The screw of a hand-cranked scissor jack pulls its two elbows together. 200 a year.

All positions are from the axis of the first elbow, positive towards the second. The first elbow has a plain 12.5 mm hole. Outside it, a thrust bearing of 12 mm bore sits from −12.5 to −21.5, then a collar to −27.5. A drive eye starts there, with a leg along each side of the screw, and its cross bar begins at −54. An 8 mm hook needs room in front of that bar. Collar and eye are welded to the screw. A stop sleeve covers 8.8 to 68.8 and is held by a 5 mm cross pin at 34.

The nut in the second elbow is 17 mm thick and takes your thread. Its centre travels from 77.3 to 346 and must not go further out. The screw goes in through both elbows from the eye's end.

Pull is 4.0 kN in use and 7.4 kN with the machine's weight doubled. The load must never turn the screw. Greased, dusty, used weekly.

The bearing sets the diameter: 12 mm rod. S355 is strong enough and still welds well to collar and eye. The weakest section is at the 5 mm pin hole, with 55 mm² left: 7.4 kN gives 135 MPa.

The thread is Tr12x2. Its lead angle of 3.3 degrees is well under the friction angle of greased steel, about 6 to 9 degrees, so at rest the load can't turn it. From 50 mm right to the tip the rod is first turned down to about 11 mm, and the thread is rolled over that whole length. The nut's near face comes in to 68.8 mm, so the thread has 19 mm to run out before the plain shank.

The outer stop has to pass through the nut first. The nut's bore is only 10 mm between its threads, so the tip is threaded too and is spread to 14 mm at assembly. A head 2.5 mm thick takes 4 mm of the 11 mm blank, so the rod is cut to end at 358.5 mm and finishes at 357 mm. The nut's face meets the head at 354.5 mm.

At the other end the tail stops at −35. That gives the eye's legs 7.5 mm to be welded to and leaves 19 mm free for the hook. The ends are chamfered 0.5 mm, and the steel is blackened after welding.

CAD program (OpenSCAD, mm):

```openscad
// Lead screw.

$fn = 96;

SCREW_D = 12;
SCREW_TAIL = 35;
SCREW_REACH = 357;
TIP_D = 14;  // the tip is peened over once it has passed the nut, and is the lower stop
TIP_H = 2.5;
THREAD_END = SCREW_REACH - TIP_H;
STOP_PIN_D = 5;  // a spring pin through sleeve and shank, good for 17 kN, takes the screw's push
STOP_PIN_X = 34;
CHAMFER = 0.5;

module part() {
    rotate_extrude()
        polygon([
            [0, -SCREW_TAIL],
            [SCREW_D / 2 - CHAMFER, -SCREW_TAIL],
            [SCREW_D / 2, -SCREW_TAIL + CHAMFER],
            [SCREW_D / 2, THREAD_END],
            [TIP_D / 2, THREAD_END],
            [TIP_D / 2, SCREW_REACH - CHAMFER],
            [TIP_D / 2 - CHAMFER, SCREW_REACH],
            [0, SCREW_REACH]
        ]);
}

module stop_pin_hole() {
    translate([0, 0, STOP_PIN_X])
        rotate([90, 0, 0])
            cylinder(d = STOP_PIN_D, h = 2 * SCREW_D, center = true);
}

difference() {
    part();
    stop_pin_hole();
}
```
